Body of a telescoping leg: it guides the piston, closes the drive against weather and takes 27 kN when the piston hits an end stop. z starts at the lower end; the upper neighbour begins at z 304.

Both neighbours have 96 mm spigots, 116 mm flanges and eight M5 on a 106 mm circle, from 22.5°. A bronze-ringed piston slides between them. Its key, 12 wide and 24 long, reaches 54.5 mm from the axis at 90° and travels 81 mm each way from z 147.

A stainless rail, 262 × 30 mm, centred at z 169, bears at 90°, 55.5 mm from the axis. It brings four M4 screws, 125 mm either way along and 10.5 across, and a 4 mm dowel at z 294. Its M12 inductive switches, at z 57.5 and 236.5, must not sense the tube. A read head, 36 × 15 mm, hangs through at z 270.

Outdoors, six a year.

The tube is both guide and outer skin, so it is turned from 304 stainless tube, and its 96 mm bore is ground for the bronze ring. At 116 mm outside it is flush with the flanges. The 10 mm wall holds the M5 threads in its middle, 16 mm deep at each end.

A flat 55.5 mm from the axis seats the rail. It is 264 mm long, 1 mm more than the rail at each end. Through it runs a 12 mm slot, 192 mm long, which lets the key go 84 mm each way. The end stops act at 81 mm, so the key never strikes the slot's end.

Round each switch a 20 mm recess, 4 mm deep, keeps the steel out of its field. The read head has a 39 × 18 mm window with rounded corners.

At the weakest section, by the upper rail screws, about 3,000 mm² remains, so 27 kN gives 9 MPa. The wall is set by threads and guidance, not by strength.

The part in CadQuery (millimetres):

```python
"""Main tube."""

import math
import cadquery as cq

PITCH = {3: 0.5, 4: 0.7, 5: 0.8, 6: 1, 8: 1.25, 10: 1.5, 12: 1.75, 16: 2}  # ISO 261 coarse
SLIP = 0.02  # half of it widens the hole for the rail's dowel
EDGE = 0.5  # lead-in chamfer
DRILL_POINT = 118


def top(z):
    return cq.Plane((0, 0, z), (1, 0, 0), (0, 0, 1))


def bottom(z):
    return cq.Plane((0, 0, z), (1, 0, 0), (0, 0, -1))


def inboard(y, z=0):
    """A face that looks along +y; its x runs up the piece's axis."""
    return cq.Plane((0, y, z), (0, 0, 1), (0, 1, 0))


OVERTRAVEL = 80
TRIP = 77.5
MAIN_TUBE_AT = 512
NOSE_AT = 816
PISTON_AT = 646
TUBE_D = 116
TUBE_BORE = 96
TUBE_PCD = 106
STOP_RIM_H = 3
BUFFER_T = 4
HARD_STOP = OVERTRAVEL + BUFFER_T - STOP_RIM_H
KEY_W = 12
KEY_L = 24
KEY_FLOOR = 43.5
KEY_AT = PISTON_AT + 13
READ_HEAD_AT = 782
READ_HEAD = (36, 15, 15)
SCALE_FLOOR = 38
READ_HEAD_WINDOW = (READ_HEAD[0] + 3, READ_HEAD[1] + 3, 4)
MAIN_TUBE_L = NOSE_AT - MAIN_TUBE_AT
RAIL_FACE = 55.5
RAIL_AT = 681
RAIL_L = 262
SLOT_L = 2 * (HARD_STOP + 3) + KEY_L  # the key never reaches its ends
RAIL_DOWEL, RAIL_DOWEL_SPOT = (4, 16), (125, 0)  # fixes the read head's zero to the tube; the rail is of the tube's kind of steel, and grows as it does
RAIL_SEAT = inboard(RAIL_FACE, RAIL_AT - MAIN_TUBE_AT)
SWITCH_SPOTS = [(KEY_AT - RAIL_AT + side * (TRIP + KEY_L / 2), 0) for side in (-1, 1)]  # a switch trips as the key's end reaches its axis; screwing it in or out trims that
SWITCH_ROOM_D, SWITCH_ROOM_DEPTH = 20, 4  # keeps the tube's wall out of a switch's field


def tapped(d, depth):
    """A blind tapped hole that runs down from the origin, with its core and drill point."""
    core = (d - PITCH[d]) / 2
    core_depth = depth + 2 * PITCH[d]
    point = core / math.tan(math.radians(DRILL_POINT / 2))
    return (
        cq.Workplane("XZ")
        .polyline([
            (0, 0),
            (d / 2, 0),
            (d / 2, -depth),
            (core, -depth),
            (core, -core_depth),
            (0, -core_depth - point),
        ])
        .close()
        .revolve(360, (0, 0), (0, 1))
        .val()
    )


def make_main_tube():
    tube = (
        cq.Workplane("XY")
        .circle(TUBE_D / 2)
        .circle(TUBE_BORE / 2)
        .extrude(MAIN_TUBE_L)
        .edges("%CIRCLE")
        .chamfer(EDGE)
    )

    rail_flat = cq.Workplane(RAIL_SEAT).rect(RAIL_L + 2, TUBE_D).extrude(TUBE_D)
    key_slot = (
        cq.Workplane(inboard(KEY_FLOOR, KEY_AT - MAIN_TUBE_AT))
        .slot2D(SLOT_L, KEY_W)
        .extrude(TUBE_D / 2 - KEY_FLOOR)
    )
    switch_rooms = (
        cq.Workplane(RAIL_SEAT)
        .pushPoints(SWITCH_SPOTS)
        .circle(SWITCH_ROOM_D / 2)
        .extrude(-SWITCH_ROOM_DEPTH)
    )
    # The read head's opening, from a plane inside the leg's wall
    length, width, radius = READ_HEAD_WINDOW
    window = (
        cq.Workplane(inboard(SCALE_FLOOR, READ_HEAD_AT - MAIN_TUBE_AT))
        .rect(length, width)
        .extrude(TUBE_D / 2)
        .edges("|Y")
        .fillet(radius)
    )
    tube = tube.cut(rail_flat).cut(key_slot).cut(switch_rooms).cut(window)

    end_hole = tapped(5, 16)
    for face in (bottom(0), top(MAIN_TUBE_L)):
        tube = tube.cut(
            cq.Workplane(face)
            .polarArray(TUBE_PCD / 2, 22.5, 360, 8)
            .eachpoint(lambda loc: end_hole.moved(loc), True)
        )

    rail_screws = cq.Workplane(RAIL_SEAT).rarray(250, 21, 2, 2).circle(4 / 2).extrude(-9.5)
    rail_dowel = (
        cq.Workplane(RAIL_SEAT)
        .pushPoints([RAIL_DOWEL_SPOT])
        .circle((RAIL_DOWEL[0] + SLIP / 2) / 2)
        .extrude(-8)
    )
    return tube.cut(rail_screws).cut(rail_dowel)


result = make_main_tube()
```
